Inside a drone's plastic hull, this plate ties six rotor arms together along the bottom and carries everything that is fixed to the floor. Around the hull's axis, six arm blocks stand on it at 30°, 90° and so on, each with a foot 40 mm wide from radius 124 to 142 mm, and each pulls outward with up to 1.25 kN. Six posts at radius 100 mm carry a deck 28 mm above the plate, and smaller posts carry circuit boards and two XT90 battery sockets. Landing gear, radio and payload dampers hang under the hull on 24 M4 fasteners through the floor; a 20 mm cable boss and two sockets with 20 mm flanges also come through. The floor is flat out to radius 142.5 mm, with a hollow of 57 mm radius in the middle that holds a vent. 120 a year, in damp air.

The plate works as a tension member: opposite arms pull on it. At a foot, 40 mm of 2 mm sheet less two 4 mm stud holes is 64 mm², so 1.25 kN gives about 20 MPa. Two millimetres is ample for that.

I choose 5052-H32. It resists damp, and it is soft enough for steel studs and posts to be clinched in, so nothing needs a nut held under the floor. Twelve studs take the arm blocks, which are also bonded; 1.25 kN over a 720 mm² foot is only 1.7 MPa in the glue.

The disc has a 142 mm radius and fills the flat floor. That lets the feet stand as far out as possible. A 72 mm hole in the middle opens the hollow and gives access to the vent.

The outline, the 4.5 mm screw holes and the openings for boss and sockets are laser-cut. The clinched fasteners need closer holes, so those are drilled in a jig. The sheet is anodised for bonding.

The model, in CadQuery:

```python
"""Floor plate."""

import math
import cadquery as cq

ARMS = [30 + 60 * k for k in range(6)]
CLEAR = {3: 3.4, 4: 4.5, 5: 5.5}
PORTS = [(124, 17), (124, -17)]
PORT_FLANGE = 20
ROOT_R = 142
STUD_R = 132
STUD_Y = 9
LEG_X = 82
SEAT_Y = 78
SEAT_SCREWS = (36, 28)
RADIO_SCREWS = [(x, y) for x in (-22, 22) for y in (-72, -116)]
RADIO_BOSS = (13, -93)
RADIO_BOSS_D = 20
DAMPERS = [(x, y) for x in (-68, 68) for y in (-30, 30)]
PLATE_R = 142
PLATE_T = 2
PLATE_HOLE = 80
POST_R = 100
POST_D = 7.1
XT90_SCREWS = 32
XT90_AT = (-124, 24)
XT90_SPLAY = 45
PDB_POST_D = 4.2
PDB_SCREWS = [(46, 0), (52, 60), (52, 120), (42, 180), (52, 240), (52, 300), (89, -5)]  # radius and angle
FEEDS = [(44, 300), (44, 60), (44, 120)]
REGULATOR_VOLTS = (12, 5, 5)
REGULATOR_HOLES = {12: [(-25, -11), (20, -11)], 5: [(-25, -11), (25, -11)]}  # a board fits only the posts for its voltage
REGULATOR_R, REGULATORS = 124, [angle for _, angle in FEEDS]  # on the floor plate, each outboard of its feed


def polar(r, angle):
    return r * math.cos(math.radians(angle)), r * math.sin(math.radians(angle))


def turned(x, y, angle):
    """A place turned about the origin."""
    c, s = polar(1, angle)
    return x * c - y * s, x * s + y * c


def corners(x, y):
    """The four places of a pattern x by y, about the origin."""
    return [(a * x / 2, b * y / 2) for a, b in ((1, 1), (-1, 1), (-1, -1), (1, -1))]


POSTS = [polar(POST_R, 60 * k) for k in range(6)]
LEG_SCREWS = [(x + dx, y + dy) for x, y in corners(2 * LEG_X, 2 * SEAT_Y) for dx, dy in corners(*SEAT_SCREWS)]
FLOOR_SCREWS = [*LEG_SCREWS, *RADIO_SCREWS, *DAMPERS]
ROOT_STUDS = [(STUD_R - ROOT_R, y) for y in (-STUD_Y, STUD_Y)]


def round_the_hull(*places):
    """Places of one root block, at all six of them."""
    return [turned(ROOT_R + x, y, a) for a in ARMS for x, y in places]


def on_regulator(k, x, y):
    """A place on a regulator, from its middle; its y points outward."""
    return turned(x, REGULATOR_R + y, REGULATORS[k] - 90)


def on_xt90(side, x):
    """A place along an XT90's line of screws, from its middle."""
    dx, dy = polar(x, side * XT90_SPLAY)
    return XT90_AT[0] + dx, side * XT90_AT[1] + dy


XT90_POSTS = [on_xt90(side, x) for side in (1, -1) for x in (-XT90_SCREWS / 2, XT90_SCREWS / 2)]
REGULATOR_POSTS = [on_regulator(k, *at) for k, volts in enumerate(REGULATOR_VOLTS) for at in REGULATOR_HOLES[volts]]
BOARD_POSTS = [*[polar(*at) for at in PDB_SCREWS], *REGULATOR_POSTS]
STUDS = round_the_hull(*ROOT_STUDS)
CLINCHED = [(POSTS, POST_D), (BOARD_POSTS, PDB_POST_D), (XT90_POSTS, PDB_POST_D), (STUDS, 4)]  # places and hole

# the frame's lower flange
plate = cq.Workplane("XY").circle(PLATE_R).circle(PLATE_HOLE / 2 - 4).extrude(PLATE_T)
for places, d in (*CLINCHED, (FLOOR_SCREWS, CLEAR[4]), ([RADIO_BOSS], RADIO_BOSS_D + 1), (PORTS, PORT_FLANGE + 3)):
    plate = plate.faces(">Z").workplane(origin=(0, 0, 0)).pushPoints(places).hole(d)

result = plate
```
